A pipette's tip ejector is a bar pushed down by two of these, 24,000 a year. Heights count from the floor of the hole in the bar that holds the foot, 2.475 mm wide and 5 mm deep. The part slides through 2.8 mm holes in two fixed plates, at 10 to 12 mm and at 26 to 28 mm. A driving member comes down on its top from 43.2 mm and pushes it 5 mm, with about 8 N. A spring of 4 mm outside and 3.4 mm inside stands on the lower plate, 13.5 mm long at rest, and lifts the part again. The upper plate must end the travel both ways, yet bar and rods have to pull out downwards for washing. Steam at 121 °C.

Since it has to pull out through both plates, the rod can't have a head or a shoulder. I make it a plain 2.5 mm pin, 43.2 mm long, formed from stainless 304 wire, with 0.15 mm of room all round in the plates.

The stops are E-clips in two grooves, 1.9 mm at the bottom and 0.55 mm wide for 0.5 mm clips. The lower clip sits just under the upper plate: the spring pushes on it and holds it against the plate at rest. The upper clip sits 5 mm above the plate and lands on it at the end of the push. Take both off and the rod slides out.

The grooves are turned after forming. The foot is 0.025 mm over the bar's hole and presses in, led by a chamfer 0.4 mm long. The top has a 0.2 mm chamfer and is otherwise flat, where the driving member strikes it.

The part in CadQuery (millimetres):

```python
"""Ejector rod. Two E-clips end its travel; without them the bar and its rods pull out for washing"""

import cadquery as cq

STROKE = 15.3
BLOW_OUT = 2
EJECT = 5
BAR_Z = 57
UPPER_COMB_Z = 84.5
COMB_T = 2
CROSSBAR_Z = 119
ROD_D = 2.5
ROD_Z = BAR_Z + 1.5
ROD_TOP = CROSSBAR_Z - STROKE - BLOW_OUT
RING_T = 0.5
RINGS_Z = [UPPER_COMB_Z - RING_T, UPPER_COMB_Z + COMB_T + EJECT]

ROD_L, RING_GROOVE = ROD_TOP - ROD_Z, 1.9


def ejector_rod_outline():
    r = ROD_D / 2
    return [(0, 0), (r - 0.2, 0), (r, 0.4), (r, ROD_L - 0.2), (r - 0.2, ROD_L), (0, ROD_L)]


pin = (
    cq.Workplane("XZ")
    .polyline(ejector_rod_outline())
    .close()
    .revolve(360, (0, 0, 0), (0, 1, 0))
)
for z in (RINGS_Z[0] - 0.05, RINGS_Z[1]):
    groove = (
        cq.Workplane("XY", origin=(0, 0, z - ROD_Z))
        .circle(2)
        .circle(RING_GROOVE / 2)
        .extrude(RING_T + 0.05)
    )
    pin = pin.cut(groove)

result = pin
```
